Three electronic units ride in the front bay of a rail shuttle and need one carrier that can be wired on the bench and lifted in whole. They are a controller, 100 x 90 mm, with fixing holes 112 mm apart; a converter, 70 x 70 mm, with holes 82 mm apart; and a circuit board, 160 x 100 mm, with holes on 150 x 90 mm. Together they weigh under 1 kg. Four rubber mounts with M4 threads stand on the bay's floor at ±125 and ±110 mm from the carrier's middle and keep rail joints from shaking it. The bay is 294 mm wide and 310 mm long. Plan for 100 carriers a year.

Under 1 kg on four mounts asks little, so the carrier is a flat 2 mm sheet of 5052-H32 with no folds. It measures 280 x 250 mm with 8 mm corners, and leaves 7 mm to each side of the bay for movement on the rubber.

The board takes one half. Controller and converter share the other, 15 mm or more from the board, so every plug can be reached from above.

All threads are pressed in: clinch nuts for the two cased units and standoffs for the board. The units can then be screwed down from above, with no loose nut under the tray. Four 4.5 mm holes near the corners take the mounts' screws, clear of all three units. Laser cutting makes the piece in one step.

CAD program (CadQuery, mm):

```python
"""Tray."""

import cadquery as cq

CLEAR = {3: 3.4, 4: 4.5, 5: 5.5, 6: 6.6, 8: 9, 10: 11}
CLINCH_HOLE = {3: 4.2, 4: 5.4, 5: 6.4, 6: 8.7}
TRAY = (280, 250)
TRAY_T = 2
TRAY_MOUNTS = (125, 110)
BOARD_AT = (0, -55)
BOARD_HOLES = (150, 90)
CONTROLLER, CONTROLLER_AT = (100, 90, 36), (55, 55)
CONVERTER, CONVERTER_AT = (70, 70, 30), (-70, 55)
EAR = 12


def corners(x, y):
    return [(i * x, j * y) for i in (-1, 1) for j in (-1, 1)]


def shifted(points, x, y):
    return [(u + x, v + y) for u, v in points]


def ear_holes(size, x=0, y=0):
    """The two fixing holes of a bought unit."""
    return [(x + s * (size[0] + EAR) / 2, y) for s in (-1, 1)]


def tray_unit_screws():
    return ear_holes(CONTROLLER, *CONTROLLER_AT) + ear_holes(CONVERTER, *CONVERTER_AT)


def board_posts():
    return shifted(corners(BOARD_HOLES[0] / 2, BOARD_HOLES[1] / 2), *BOARD_AT)


tray = (
    cq.Workplane("XY")
    .box(*TRAY, TRAY_T, centered=(True, True, False))
    .edges("|Z")
    .fillet(8)
    .faces(">Z")
    .workplane(origin=(0, 0, TRAY_T))
    .pushPoints(corners(*TRAY_MOUNTS))
    .hole(CLEAR[4])
    .faces(">Z")
    .workplane(origin=(0, 0, TRAY_T))
    .pushPoints(tray_unit_screws())
    .hole(CLINCH_HOLE[4])
    .faces(">Z")
    .workplane(origin=(0, 0, TRAY_T))
    .pushPoints(board_posts())
    .hole(CLINCH_HOLE[3])
)

result = tray
```
